- Leads exhaust gas into or out of a silencer drum; the same part serves both ends.
- Datum: the drum's axis, which lies level. The drum is 250 across outside, with a 2 mm wall.
- The stub comes straight up out of the drum's top and is welded in.
- At its head a flange 8 thick is welded on, with its upper face 200 above the axis. It is bolted with M8 from above, nuts below.
- The drum is wrapped 20 thick, and a spanner must get between wrap and flange.
- The pipes that join it have a bore of 54.5; the gas should meet no step.
- Gas up to 580 °C, slight pressure, acid condensate after cold starts.
- 600 a year.

Stock DN 50 pipe, 60.3 × 2.9, has exactly the 54.5 bore of its neighbours, so I saw the stub from that: one straight piece, 230 long, with square ends. Pressure asks for almost no wall. The 2.9 mm is there for scale and condensate to eat into, and it makes both welds easy. S235 will scale slowly at full heat; stainless pipe would last longer and cost more.

The upper end is level with the flange's face at 200. Between the flange's underside at 192 and the wrap at 145, 47 mm remain for nuts and spanner.

The lower end goes 30 past the drum's axis, so the gas has to turn inside the chamber instead of slipping along the top. It still has 93 mm to the drum's floor, far more than the flow needs.

The model, in CadQuery:

```python
"""Silencer stub, upright; z = 0 is its lower end, 30 below the drum's axis."""

import cadquery as cq

PIPE_D = 60.3
PIPE_WALL = 2.9
STUB_LOW = -30
STUB_TOP = 200

PIPE_BORE = PIPE_D - 2 * PIPE_WALL
length = STUB_TOP - STUB_LOW

result = cq.Workplane("XY").circle(PIPE_D / 2).circle(PIPE_BORE / 2).extrude(length)
```
